A sealed mower chassis breathes through a thin membrane stuck under its floor. This part guards the membrane's edge, so that a hose jet or brushing grass can't peel it off.

Datum: the membrane's centre, on the floor's underside.
- The membrane is 47 x 25 x 0.4 mm and covers two 10 mm holes at x = ±10.
- Two bosses in the floor, at x = ±33, have 2.3 mm holes 8 deep.
- Leave at least 700 mm² of membrane open to the air.
- A caster's crank sweeps past 15 mm below the floor, so stay within 10.
- Rain, mud, and washing from below.
- Yearly number: 20,000.

The part is a frame: a plate 82 x 30 mm and 3 thick, moulded in ASA, which stands weather and water.

A recess 0.4 mm deep takes the membrane, exactly its thickness, so the plate lies flat on the floor and doesn't rock. It backs the membrane's edge by 3 mm at the ends and 2 at the sides. Inside that border two windows of 19.5 x 21 mm leave about 800 mm² open. The 2 mm bar between them supports the membrane's middle.

Two 2.9 x 9.5 thread-forming screws hold the plate, through 3.3 mm holes, with 6.5 mm in the bosses. A low collar stands round each head. The heads reach lowest, about 5.4 mm below the floor, far from the crank. Every feature opens up or down, which suits a simple two-plate mould.

CAD program (CadQuery, mm):

```python
"""Vent cover. Its origin lies on the floor's underside."""

import cadquery as cq

WALL = 3
DRAFT = 1  # degrees
SMALL_CLEAR = 3.3
VENT_SCREW = 33
VENT_WINDOW = (41, 21)

w, h = VENT_WINDOW
screws = [(VENT_SCREW, 0), (-VENT_SCREW, 0)]

half = [(22, -14), (VENT_SCREW + 8, -8), (VENT_SCREW + 8, 8), (28, 16)]
corners = half + [(-x, y) for x, y in reversed(half)]
outline = (
    cq.Sketch()
    .polygon([*corners, corners[0]])
    .vertices(">Y")
    .fillet(8)
    .reset()
    .vertices("<Y or <X or >X")
    .fillet(6)
    .reset()
)
plate = cq.Workplane("XY").placeSketch(outline).extrude(-WALL, taper=DRAFT)

tubes = (
    cq.Workplane("XY", origin=(0, 0, -WALL))
    .pushPoints(screws)
    .circle(10 / 2)
    .circle(6.6 / 2)
    .extrude(-1.5)
)

windows = (
    cq.Workplane("XY", origin=(0, 0, -4))
    .pushPoints([(w / 4 + 0.5, 0), (-w / 4 - 0.5, 0)])
    .rect(w / 2 - 1, h)
    .extrude(5)
    .edges("|Z")
    .fillet(3)
)

recess = (
    cq.Workplane("XY", origin=(0, 0, -0.4))
    .rect(w + 6 + 2 * 0.2, h + 4 + 2 * 0.2)
    .extrude(1.4)
    .edges("|Z")
    .fillet(2 + 0.2)
)

bores = (
    cq.Workplane("XY", origin=(0, 0, -4))
    .pushPoints(screws)
    .circle(SMALL_CLEAR / 2)
    .extrude(5)
)

result = plate.union(tubes).cut(windows).cut(recess).cut(bores)
```
